A vial-handling arm slides on this part, which turns with a spindle. 3,000 a year.

Datum: turning axis; z from the upper bearing's inner ring; x along the arm, y rearward; mm.
- Spindle: 15.035 across, pressed in, top at z 12.5; cables leave its 11 bore.
- Rail block: face at y −5, centre x 4.5, z 42; four M3 screws at ±8, ±7.5.
- Motor hanging at (33.5, −3.5), face at z 12.5: pilot 22, M2.5 screws 23 square. Its lead needs a 6 mm grommet at (14, 10.3).
- Cover: four 2.9 screws from above at x −43.5 and −34, y ±13.
- Cable clip: M2.5, from the front, x 4.5, z 50.
- The arm passes above z 20.5, slotted from y −10.3 to 3.2.
- Fixed stop: radius 26 to 51, top at z −21.5; it must be met on the −x side.
- Home sensors, reflective, 3 mm off: one looks up from z −29.5 at the post's end, radius 39 to 43; one on the arm looks forward from y −2 at the upright, z 55.2.
- Loads: 10 N m against the stop; they come from the arm, so the rail block carries 10 N m too.

A hub, a motor plate, an upright and a stop post in one piece make this a casting: A380, die cast. The rail block's seat and the bores for spindle and motor are then milled.

The platform is 4 mm thick. The hub below it is bored 15 mm for the press fit, and a smaller hole above leaves a shoulder for the spindle's end. That smaller hole widens downward, so its core is drawn out through the hub; a hub cast solid would shut it in. The hub is therefore cored from below as well, 14 mm across at its mouth and 13.1 mm at the shoulder, which leaves 0.5 to 0.9 mm a side to bore away.

The upright is 30 mm wide and 5.3 mm thick at its foot, slim enough for the arm's slot. Its rear face is milled for the rail block. It is weakest at that seat's lower edge, where 4 mm remain: the 10 N m twist gives 10,000 / (0.3 × 29.5 × 4²) = 71 MPa in shear, against about 90 MPa at yield. A width of 24 mm would give 10,000 / (0.3 × 23.5 × 4²) = 89 MPa, and leave no margin. The upright therefore runs from x −13.5 to 16.5, for which the arm's slot is long enough.

The post hangs from the platform and overlaps the stop by 5 mm. Contact at the post's inner corner, about 34.5 mm from the axis, makes 10 N m into 290 N. With a root of 14 × 7 mm and 2.5° of draft, bending reaches about 90 MPa, against a yield near 160 MPa.

The part in OpenSCAD (millimetres):

```openscad
// Turret. The upper bearing's inner ring, the brief's z = 0, is at z = HUB_Z (81.5) here.

$fn = 96;
eps = 0.01;

TOWER_TOP = 80;
BEARING_BORE = 15;
BEARING_FLANGE = 1.5;
STOP_Z = [55, 60];
STOP_POST = [-47, -33, -3.5, 3.5];
TURRET_GROMMET = [6, 4];
GROMMET_WALL = 1.5;
PLATFORM = [-48, 49, -18, 18];
PLATFORM_Z = [94, 98];
HUB_Z = TOWER_TOP + BEARING_FLANGE;
COVER_SCREWS = [for (y = [-13, 13], x = [-43.5, -34]) [x, y]];
REACH_LEAD_HOLE = [14, 10.3];
SPINDLE_BORE = 11;
FRAME_Y = 5;
RAIL_AT = [-21.5, 123.5];
RAIL_H = 10;
BLOCK_X = 4.5;
BLOCK_SCREWS = [for (x = [-8, 8], z = [-7.5, 7.5]) [BLOCK_X + x, RAIL_AT[1] + z]];
BLOCK_HEAD_Y = -8.6;
UPRIGHT = [BLOCK_X - 18, BLOCK_X + 12, -9.3, -4];  // its width bears the 10 N m twist
UPRIGHT_TOP = 138;
SEAT_Z = RAIL_AT[1] - 10;
PINION = [33.5, -3.5];
P_CLIP = [BLOCK_X, 131.5];
MOTOR_PILOT = 22.1;
NEMA11 = [28, 32, 23, 2.5, 2.5, 20];
FOOT_FILLET = 0.8;

machined = true;

low = PLATFORM_Z[0];
top = PLATFORM_Z[1];

function lean(height, draft) = abs(height) * tan(draft);

function corners(pitch) = [for (x = [-1, 1], y = [-1, 1]) [x * pitch / 2, y * pitch / 2]];

// How far a fillet reaches out from the foot of a drafted wall.
function reach(fillet, draft) = fillet * (1 - sin(draft)) / cos(draft);

// A drafted wall as [outward, up] points, from a root below its foot to its top.
function flank(height, draft, fillet, root) = concat(
    [[fillet > 0 ? reach(fillet, draft) : lean(root, draft), -root]],
    fillet > 0
        ? [for (i = [0:12])
            let (a = 270 - (90 - draft) * i / 12)
            [reach(fillet, draft) + fillet * cos(a), fillet + fillet * sin(a)]]
        : [],
    [[-lean(height, draft), height]]
);

// Stands a piece on z0, pointing toward z1.
module toward(z0, z1) {
    translate([0, 0, z0])
        mirror([0, 0, z1 < z0 ? 1 : 0])
            children();
}

module section(a, b, side) {
    polygon(concat(
        [for (p = side) [b + p[0], p[1]]],
        [for (i = [len(side) - 1:-1:0]) [a - side[i][0], side[i][1]]]
    ));
}

// A block over [x0, x1, y0, y1] from z0 to z1, narrowing by the draft.
module pad(box, z0, z1, draft = 1, fillet = 0, root = eps) {
    side = flank(abs(z1 - z0), draft, fillet, root);
    margin = 2 * fillet + 1;
    toward(z0, z1)
        intersection() {
            translate([0, (box[2] + box[3]) / 2, 0])
                rotate([90, 0, 0])
                    linear_extrude(height = box[3] - box[2] + margin, center = true)
                        section(box[0], box[1], side);
            translate([(box[0] + box[1]) / 2, 0, 0])
                rotate([90, 0, 90])
                    linear_extrude(height = box[1] - box[0] + margin, center = true)
                        section(box[2], box[3], side);
        }
}

module boss(d, z0, z1, draft = 1, fillet = 0) {
    height = abs(z1 - z0);
    toward(z0, z1)
        rotate_extrude()
            polygon(concat(
                [[0, -eps]],
                [for (p = flank(height, draft, fillet, eps)) [d / 2 + p[0], p[1]]],
                [[0, height]]
            ));
}

module rod(d, z0, z1) {
    boss(d, z0, z1, 0);
}

// A recess from above that leaves the grommet's own thickness of a wall
module grommet_seat(hole, low, top) {
    boss(hole + 4.5, top, low + GROMMET_WALL, 5);
    boss(hole + 0.2, low + GROMMET_WALL, low - eps, 3);
}

// A place on the drafted front face of the turret's upright.
module on_upright(x, z) {
    translate([x, UPRIGHT[2] + lean(z - PLATFORM_Z[1], 1), z])
        rotate([89, 0, 0])
            children();
}

module block_screw() {
    rotate_extrude()
        polygon([[0, 1], [4.4, 1], [1.7, -1.7], [1.7, -5], [0, -5]]);
}

difference() {
    union() {
        pad(PLATFORM, low, top, 3, root = 0);
        pad(UPRIGHT, top, UPRIGHT_TOP, fillet = FOOT_FILLET);
        boss(24, low, HUB_Z + 1, 2, FOOT_FILLET);
        boss(19, HUB_Z + 1, HUB_Z, 5);
        pad(STOP_POST, low, STOP_Z[0], 2.5, FOOT_FILLET);  // meets the stop, and is seen by the home sensor
    }

    boss(SPINDLE_BORE + 0.6, low, top + 1, 3);
    boss(14, HUB_Z, low, 2);  // the hub's core, drawn from below; the bore then takes its walls away
    for (p = COVER_SCREWS)
        translate(p)
            boss(3.8, top, low - eps, 3);
    translate(REACH_LEAD_HOLE) {  // the lead enters it from the edge
        grommet_seat(TURRET_GROMMET[0], low, top);
        pad([-1.7, 1.7, 0, PLATFORM[3]], top, low - eps, 3);
    }

    if (machined) {
        pad([-30, 30, FRAME_Y - RAIL_H, 0], SEAT_Z, UPRIGHT_TOP + eps, 0, root = 0);
        rod(BEARING_BORE, HUB_Z, low);
        translate(PINION) {  // NEMA 11
            rod(MOTOR_PILOT, low, top + eps);
            for (p = corners(NEMA11[2]))
                translate(p)
                    rod(2.9, low, top + eps);
        }
        on_upright(P_CLIP[0], P_CLIP[1])
            rod(2.5, 0, -5);
        for (p = BLOCK_SCREWS)
            translate([p[0], BLOCK_HEAD_Y, p[1]])
                rotate([90, 0, 0])
                    block_screw();
    }
}
```
